A magnetic read head measures how far a pallet shuttle has run, and this part holds it beside a ring on an axle. The ring is 58 mm across, and its axis lies 54 from the face of a steel bulkhead. The head is 30 wide, 16 deep and 38 high, weighs 30 g, and hangs by its top from two M4 screws, 18 apart, with threads 9 deep. It must read across a gap of 1 mm, though the ring's real place may differ by up to 3 mm either way. A tug on the cable is the only other load. Yearly need: 300.

The gap of 1 mm is smaller than the error in the ring's place, so the head must be set after assembly. I put the adjustment in this part: two slots that run toward the ring and let the head move 3 mm each way. A fitter slides it up to a feeler gauge and tightens two screws from above.

With the ring's radius of 29, the gap and half the head's depth, the head's middle falls 16 mm from the bulkhead, and the slots are centred there. Set right back, the head still clears the bulkhead by 5 mm.

The plate is 40 mm wide and reaches out 26, which leaves almost 5 mm beyond the slots. It is 4 mm S235: an M4 x 12 screw then enters the head by 8 of its 9 mm. It is laser-cut and welded to the bulkhead along its straight edge, from above, where the torch has room.

CAD program (build123d, mm):

```python
"""Odometer lug. Is welded to the front bulkhead at y = 0, from above. The odometer's head hangs under it, in slots that run toward the ring."""

from build123d import *

AXLE_Y = 400  # half the wheelbase
BULKHEAD_T = 6
BULKHEAD_Y = 340
TAPPED_T = 4  # the plate's thickness; the M4 threads are in the head
ODOMETER_RING = (58, 14)
ODOMETER_HEAD = (30, 16, 38)
ODOMETER_SCREWS = 18
ODOMETER_GAP, ODOMETER_SETTING, ODOMETER_LUG = 1, 3, (40, 26)  # the head is set to the ring with a feeler gauge, so far each way
ODOMETER_Y = ODOMETER_RING[0] / 2 + ODOMETER_GAP + ODOMETER_HEAD[1] / 2 - AXLE_Y
CLEAR = {3: 3.4, 4: 4.5, 5: 5.5, 6: 6.6, 8: 9, 10: 11, 12: 13.5}
CUT = Mode.SUBTRACT


def outline(corners, plane=Plane.XY):
    """A sketch through corners (u, v), or (u, v, radius) where they are round."""
    with BuildSketch(plane) as sketch:
        Polygon(*[c[:2] for c in corners], align=None)
        for u, v, radius in [c for c in corners if len(c) == 3]:
            fillet(sketch.vertices().sort_by_distance((u, v, 0))[0], radius)
    return sketch.sketch


def mirrored(half):
    """The corners of an outline that is symmetric about u = 0, from those of its right half."""
    return half + [(-c[0], *c[1:]) for c in reversed(half)]


half, reach = ODOMETER_LUG[0] / 2, ODOMETER_LUG[1]
with BuildPart() as lug:
    with BuildSketch():
        add(outline(mirrored([(half, -reach, 4), (half, 0)])))
        with Locations((0, ODOMETER_Y + BULKHEAD_Y + BULKHEAD_T)), GridLocations(ODOMETER_SCREWS, 0, 2, 1):
            SlotCenterToCenter(2 * ODOMETER_SETTING, CLEAR[4], rotation=90, mode=CUT)
    extrude(amount=TAPPED_T)

result = lug.part
```
